Three motor wires, each 2.5 mm thick, run side by side along the flat top of a quadcopter arm 16.5 to 18 mm wide, and need a cover against propeller strikes, grass and the bite of the 3.6 mm cable ties that hold them down. Measured from the aircraft's centre, the wires' splices end at 64 mm and the motor begins at 194 mm; in between, a landing leg grips the arm and leaves a gap 10 mm wide above it for wires and cover. Each aircraft has four arms, so 80,000 covers a year are needed.

A channel laid open side down over the wires does the job with no fastening of its own, since the ties that hold the wires also hold the cover. PVC insulates, bends with the arm and comes as a long section, so each guard is just sawn to length.

Inside it is 8 mm wide and 3 mm high, for three wires that together need 7.5 x 2.5 mm. Walls of 0.8 mm bring the outside to 9.6 x 3.8 mm, which passes the leg's 10 mm gap. The side walls stand on the arm and take the ties' pull, so the wires aren't crushed.

At 114 mm long, from 74 to 188 mm, it stays 10 mm clear of the splices and 6 mm clear of the motor. The upper edges are bevelled by 0.5 mm where the ties bend over them. Two 2.5 mm vent holes are drilled through the roof, at 115 and 122 mm from the aircraft's centre. There they are clear of all ties: the nearest, centred at 130.5 mm on the front arms, begins 5 mm beyond the outer hole, but would cover about two thirds of a hole at 129 mm.

The model, in CadQuery:

```python
"""Wire guard. x runs outward along the arm from the guard's inner end, 74 mm from the aircraft's centre; z = 0 is the arm's top."""

import cadquery as cq

GUARD_W, GUARD_H, GUARD_WALL, GUARD_R = 9.6, 3.8, 0.8, (74, 188)
GUARD_VENT_D, GUARD_VENTS = 2.5, (115, 122)        # clear of the ties, which begin at 128.7

GUARD_SECTION = [(-GUARD_W / 2, 0), (-GUARD_W / 2, GUARD_H - 0.5), (0.5 - GUARD_W / 2, GUARD_H), (GUARD_W / 2 - 0.5, GUARD_H), (GUARD_W / 2, GUARD_H - 0.5), (GUARD_W / 2, 0),
                 (GUARD_W / 2 - GUARD_WALL, 0), (GUARD_W / 2 - GUARD_WALL, GUARD_H - GUARD_WALL), (GUARD_WALL - GUARD_W / 2, GUARD_H - GUARD_WALL), (GUARD_WALL - GUARD_W / 2, 0)]

guard = (
    cq.Workplane("YZ")
    .polyline(GUARD_SECTION)
    .close()
    .extrude(GUARD_R[1] - GUARD_R[0])
    .faces(">Z")
    .workplane(origin=(0, 0, GUARD_H))
    .pushPoints([(r - GUARD_R[0], 0) for r in GUARD_VENTS])
    .hole(GUARD_VENT_D)
)

result = guard
```
